- Bonnet over a spraying drone's nose electronics. A radar stands up through it.
- Datum: the radar's axis at the level where this cover meets the lower one; x sideways, y forward, z up.
- Radar: 86 mm across. Its beam begins at z = 125, so stay below 120.
- Inside: a radar deck 88 mm wide, from y = -83 to 60, with screw heads up to z = 42.
- Lower cover: brings up two 2.9 mm tapping screws at (±165, 22).
- Leave free: the arm hinges outside x = ±175 from y = -145 to -15, up to z = 50; floodlamps 34 mm wide at x = ±157, up to z = 20; two 19 mm camera eyes at x = ±56, z = 0, reaching y = 105.
- Two grille panels, 72 x 28 mm, are glued on beside the radar.
- The tank's front is at y = -114. Below z = 80, folded arms lie outside x = ±205.
- Lifts off upward. Sun, rain, hosing. 30,000 a year.

The cover lifts straight off over the radar, so the mould can open the same way. The side and front walls lean by 3° or more to suit.

It is ASA, for sunlight, with a 2.5 mm wall. The body is a low bonnet 384 mm wide that slopes down toward the front. A narrower hump, 152 mm wide, clears the radar deck and reaches forward over the camera eyes. Flat flanks beside the hump seat the two glued grilles.

An opening of 90 mm at its narrowest leaves at least 2 mm round the radar. A collar stands 6 mm above the crown round it, so water running down the bonnet is led past the gap. Its top stays below the radar's beam.

Hinges, lamps and eyes get notches that begin at the seam and need no slides. Two 6 mm bosses hang 14 mm down from the skin, with 2.4 mm pilot holes for the tapping screws, so no screw shows from above. Bosses down to the seam would be 49 mm long. Above 12 mm deep holes they would be solid for 37 mm, and 7 mm thick where they meet the 2.5 mm skin, so each would leave a sink mark on the bonnet. In the short bosses the hole runs up to the skin, and the plastic round it is only 2 mm thick. The lower cover's designer is asked to bring both screws up to suit, in towers that end at z = 35 instead of at the seam.

CAD program (FreeCAD, mm):

```python
"""Upper nose cover, in the whole drone's coordinates: the brief's datum lies at (0, 348, 495)."""

import math
import FreeCAD as App
import Part
from FreeCAD import Vector

DOWN, SIDES = (0, 0, -1), (1, -1)
WALL = 2.5
BLEND = WALL / 2
NOSE_SEAM = 495
NOSE_JOINT = NOSE_SEAM + 35  # where the lower cover's towers and the bosses meet: so short, a boss is cored up to the skin
NOSE_BACK = 242
NOSE_UPPER = [((192, 0, 495), (1, 0, 0.06)), ((0, 422, 495), (0, 1, 0.12)), ((182, 422, 495), (1, 0.3, 0.1)), ((0, 240, 578), (0, 0.24, 1)),
              ((189, 240, 560), (0.7, 0.15, 0.7)), ((0, 419, 522), (0, 0.7, 0.7)), ((0, 200, 0), (0, -1, 0)), ((0, 0, 470), DOWN)]
NOSE_HUMP = [((76, 0, 495), (1, 0, 0.2)), ((0, 452, 495), (0, 1, 0.12)), ((0, 448, 524), (0, 0.62, 0.78)), ((0, 385, 576), (0, 0.22, 1)), ((0, 290, 597), (0, -1, 0.8)),
             ((0, 260, 0), (0, -1, 0)), ((0, 0, 474), DOWN)]
FLANK = ((75, 348, 565), (0.64, 0.18, 0.77))
NOSE_FLANKS = [FLANK, ((0, 385, 572), (0, 0.22, 1)), ((72, 412, 540), (0.55, 0.7, 0.45)), ((0, 290, 592), (0, -1, 0.8)), ((0, 262, 0), (0, -1, 0)), ((0, 414, 0), (0, 1, 0)),
               ((0, 444, 520), (0, 0.62, 0.78)), ((120, 0, 0), (1, 0, 0)), ((0, 0, 474), DOWN)]
RADAR_COLLAR = (114, 6)
NOSE_SCREWS = [(x * 165, 370) for x in SIDES]
RADAR_Y = 348
LAMP_X = 157
STEREO_BASE = 112


def post(at, z0, z1, d, draft):
    """An upright round bar, d across at its start, that narrows by the draft."""
    height = z1 - z0
    return Part.makeCone(d / 2, d / 2 - height * math.tan(math.radians(draft)), height, Vector(*at, z0))


def centred(length, width, x, y, z):
    x0, x1, y0, y1 = x - length / 2, x + length / 2, y - width / 2, y + width / 2
    return Part.makePolygon([Vector(x0, y0, z), Vector(x1, y0, z), Vector(x1, y1, z), Vector(x0, y1, z), Vector(x0, y0, z)])


def slab(length, width, x, y, z0, z1, draft):
    """A rectangle at z0, extruded to z1 and narrowing by the draft."""
    inset = (z1 - z0) * math.tan(math.radians(draft))
    return Part.makeLoft([centred(length, width, x, y, z0), centred(length - 2 * inset, width - 2 * inset, x, y, z1)], True, True)


def beyond(point, normal):
    """All that lies past a plane."""
    return Part.makeCylinder(2000, 2000, Vector(point), Vector(normal))


def faceted(facets, r, inset=0):
    """A body symmetric in x within flat facets, its edges rounded to r; with inset, the room inside such a wall."""
    solid = Part.makeBox(800, 800, 800, Vector(-400, 0, 0))
    for (x, y, z), (u, v, w) in facets:
        for side in SIDES if u else (1,):
            normal = Vector(side * u, v, w).normalize()
            solid = solid.cut(beyond(Vector(side * x, y, z) - normal * r, normal)).Solids[0]
    return solid.makeOffsetShape(r - inset, 0.0001, inter=True, join=0).Solids[0]


def new_edges(combined, *originals):
    """The edges where the originals meet: those that lie on no edge of theirs."""
    old = Part.Compound([e for s in originals for e in s.Edges if not e.Degenerated])
    edges = []
    for e in combined.Edges:
        if e.Degenerated:
            continue
        middle = e.valueAt((e.FirstParameter + e.LastParameter) / 2)
        if Part.Vertex(middle).distToShape(old)[0] > 1e-4:
            edges.append(e)
    return edges


def blended(body, part, r):
    """A body with a part on it, rounded to r where they meet."""
    joined = body.fuse(part).removeSplitter().Solids[0]
    return joined.makeFillet(r, new_edges(joined, body, part)).Solids[0]


def dented(body, rooms, r):
    """A body less rooms, rounded to r at their rims."""
    left = body.cut(rooms).removeSplitter().Solids[0]
    return left.makeFillet(r, new_edges(left, body, *rooms)).Solids[0]


def crowned(solid, r):
    """With the rim of its top face rounded."""
    planes = [f for f in solid.Faces if isinstance(f.Surface, Part.Plane)]
    top = max(planes, key=lambda f: f.CenterOfMass.z)
    return solid.makeFillet(r, top.Edges).Solids[0]


COVER_BOSS = 6  # for a 2.9 tapping screw


def nose_notches(fork, lamp):
    """From the seam to these heights: for the forks and the floodlamps; and the stereo camera's two eyes."""
    out = []
    for side in SIDES:
        out += [slab(50, 130, side * 200, 268, NOSE_SEAM, fork, 3), slab(41, 40, side * LAMP_X, 422, NOSE_SEAM, lamp, 3),
                Part.makeCylinder(21 / 2, 20, Vector(side * STEREO_BASE / 2, 440, NOSE_SEAM), Vector(0, 1, 0))]
    return out


def nose_body(inset):
    crown, up = Vector(*NOSE_HUMP[3][0]), Vector(*NOSE_HUMP[3][1]).normalize()
    bonnet = blended(faceted(NOSE_UPPER, 7, inset), faceted(NOSE_FLANKS, 7, inset), BLEND + 1 + inset)
    collar = post((0, RADAR_Y), 540, 620, RADAR_COLLAR[0] - 2 * inset, 6)
    collar = collar.cut(beyond(crown + up * (RADAR_COLLAR[1] - inset), up)).Solids[0]
    for part in (faceted(NOSE_HUMP, 7, inset), crowned(collar, BLEND)):
        bonnet = blended(bonnet, part, BLEND + inset)
    return bonnet


outside = nose_body(0)
room = nose_body(WALL)
bosses = [post(at, NOSE_JOINT, 580, COVER_BOSS, -0.6) for at in NOSE_SCREWS]
notches = nose_notches(548, 518)  # open at the seam
wells = [post((0, RADAR_Y), 550, 620, 89, -1)]  # sunk from outside
pilots = [post(at, NOSE_JOINT, NOSE_JOINT + 14, 2.4, 0.5) for at in NOSE_SCREWS]

cover = outside.cut(dented(room, bosses, BLEND))
cover = cover.cut(beyond((0, 0, NOSE_SEAM), DOWN))
cover = cover.cut(beyond((0, NOSE_BACK, NOSE_SEAM), (0, -1, 0.05)))
cover = cover.cut(notches + wells + pilots)

result = cover.removeSplitter()
Part.show(result)
```
